This is the front end of a bench stand for a drone of 7.7 kg, of which it bears about 50 N; 60 are needed a year. In mm from the floor and the centre plane, the fuselage's axis lies at 282, and at this end its section is 58 to each side at its widest, 8 below the axis, and 68 deep below it, with a 5 mm rubber lining between it and this piece; the aircraft is lifted straight up and out. Two side panels, 284 high, have their inner faces at 131 to each side, and corner brackets offer M4 threads 15 and 42 in from those faces, at heights 18 and 266.

The end panel is flat, lightly loaded and sized by its neighbours, so it is laser-cut from 6 mm plywood and painted.

The saddle follows the belly 5 mm away, to leave room for the lining. Above the fuselage's widest line its sides go straight up, so the aircraft lifts out without catching. The panel rises to 290 mm beside the saddle, 8 mm above the axis, and keeps the aircraft from rolling out. Some 195 mm of wood remain under the saddle, far more than 50 N needs.

Along the floor the middle is cut away by 14 mm. The panel then stands on two feet, from 64 to 131 mm off centre, and a bump under its middle does not rock it. Where the bench is uneven under the feet themselves, the stand can still rock and needs a shim.

It meets the side panels only in the top and bottom 52 mm, where the brackets are; between them its edges are set back 5 mm. Eight 4.5 mm holes take the M4 screws.

The part in CadQuery (millimetres):

```python
"""Cradle front."""

import math
import cadquery as cq

AXIS_Z = 282                        # thrust line above the floor
HULL = [(43, 19, 19, -19, 0, 0.8, 0), (70, 33, 30, -33, -1, 0.8, 0.3), (118, 47, 46, -51, -4, 0.8, 0.8), (200, 58, 59, -68, -8, 0.78, 1),
        (317, 62, 67, -77, -12, 0.78, 1), (450, 62, 69, -80, -12, 0.79, 1), (600, 58, 66, -80, -12, 0.81, 1), (750, 50, 59, -72, -8, 0.84, 1),
        (900, 41, 50, -55, -2, 0.87, 1), (1020, 30, 43, -36, 5, 0.9, 0.9), (1100, 23, 37, -17, 10, 0.9, 0.8), (1172, 14, 31, 3, 17, 0.9, 0.6)]
CRADLE_FRONT, CRADLE_REAR, CRADLE_HALF, CRADLE_H, PANEL, CRADLE_GAP = 195, 885, 137, 284, 6, 5
EAR_RISE, PAD_W = {"front": 6, "rear": 18}, 5
BRACKET_IN = 5
BRACKET_COLUMNS, BRACKET_ROWS = (15, 42), (13, 35)


def smooth(rows, s):
    """The row at s, on curves that pass through the rows and never overshoot them."""
    def rate(i):
        return [(b - a) / (rows[i + 1][0] - rows[i][0]) for a, b in zip(rows[i], rows[i + 1])]

    def slope(i):
        if i in (0, len(rows) - 1):
            return rate(max(i - 1, 0))
        return [2 * p * q / (p + q) if p * q > 0 else 0 for p, q in zip(rate(i - 1), rate(i))]
    k = max(0, min(sum(r[0] <= s for r in rows) - 1, len(rows) - 2))
    h = rows[k + 1][0] - rows[k][0]
    t = (s - rows[k][0]) / h
    return [(1 + 2 * t) * (1 - t) ** 2 * a + t * (1 - t) ** 2 * h * p + t * t * (3 - 2 * t) * b + t * t * (t - 1) * h * q
            for a, b, p, q in zip(rows[k], rows[k + 1], slope(k), slope(k + 1))]


def sin(degrees):
    return math.sin(math.radians(degrees))


def cos(degrees):
    return math.cos(math.radians(degrees))


def curve(poles):
    """A closed outline: the cubic B-spline with these control points and a straight line back to its start."""
    def blend(points, weights):
        return tuple(sum(w * p[i] for p, w in zip(points, weights)) for i in (0, 1))

    near_end = (1 / 4, 7 / 12, 1 / 6)
    points = [poles[0], blend(poles[1:4], near_end),
              *(blend(poles[i:i + 3], (1 / 6, 2 / 3, 1 / 6)) for i in range(2, len(poles) - 4)),
              blend(poles[-2:-5:-1], near_end), poles[-1]]
    tangents = [blend(poles[:2], (-3, 3)), blend(poles[-2:], (-3, 3))]
    return cq.Workplane("XY").spline(points, tangents=tangents, parameters=[float(i) for i in range(len(points))], scale=False).close()


def hull_poles(y, inset):
    """Control points (x, z) of half of the fuselage's section: shoulder, flank and round belly."""
    _, w, top, belly, mid, s, k = smooth(HULL, y)
    a, b = smooth(HULL, y - 1), smooth(HULL, y + 1)
    w, top, belly = (v - way * inset * math.hypot(1, (b[i] - a[i]) / 2) for v, way, i in ((w, 1, 1), (top, 1, 2), (belly, -1, 3)))
    square = [(0.15, 0.992), (0.45, 0.975), (s - 0.13, 0.955), (s, 0.93), (s + 0.035, 0.8), (0.97, 0.35), (1.03, -0.15), (0.86, -0.65), (0.42, -0.98),
              (0.12, -0.994)]
    ring = [(r * sin(t), r * cos(t)) for r, t in ((1, 8), (1.01, 22), (1.01, 36), (1.01, 50), (1.01, 62), (1.02, 80), (1.04, 105), (1.04, 135),
                                                  (1.03, 160), (1, 173))]
    unit = [(p[0] + k * (q[0] - p[0]), p[1] + k * (q[1] - p[1])) for p, q in zip(ring, square)]
    return [(u * w, mid + v * (top - mid if v > 0 else mid - belly)) for u, v in unit]


BRACKET_Z = (CRADLE_H - BRACKET_IN, BRACKET_IN)                     # the outer edges of the upper and lower brackets
SCREW_ROWS = [BRACKET_Z[0] - r for r in BRACKET_ROWS] + [BRACKET_Z[1] + r for r in BRACKET_ROWS]
CRADLE_INSIDE = CRADLE_HALF - PANEL
CRADLE_ENDS = {"front": CRADLE_FRONT, "rear": CRADLE_REAR - PANEL}


def saddle(end, grow):
    """The fuselage's belly at an end of the cradle, with upright sides above its widest line; Y from the floor."""
    y = max(CRADLE_ENDS[end], CRADLE_ENDS[end] + PANEL, key=lambda s: smooth(HULL, s)[1])
    belly = hull_poles(y, -grow)[-5:]
    side = [(belly[1][0], 60), (belly[1][0], belly[0][1]), *belly[1:]]
    return curve([(x, z + AXIS_Z) for x, z in [(-x, z) for x, z in side] + side[::-1]])


end = "front"

half, ear = CRADLE_INSIDE - CRADLE_GAP, smooth(HULL, CRADLE_ENDS[end])[1] + 14
top, foot = CRADLE_H + EAR_RISE[end], half - 62
right = [(foot - 12, 14), (foot, 0), (CRADLE_INSIDE, 0), (CRADLE_INSIDE, 52), (half, 52), (half, CRADLE_H - 52),
         (CRADLE_INSIDE, CRADLE_H - 52), (CRADLE_INSIDE, CRADLE_H), (ear, top)]
screws = [(s * (CRADLE_INSIDE - c), z) for s in (-1, 1) for c in BRACKET_COLUMNS for z in SCREW_ROWS[::2]]

panel = (
    cq.Workplane("XY")
    .polyline(right + [(-x, z) for x, z in right[::-1]]).close()
    .pushPoints(screws).circle(2.25)
    .extrude(PANEL)
    .cut(saddle(end, PAD_W).extrude(PANEL))
)

result = panel
```
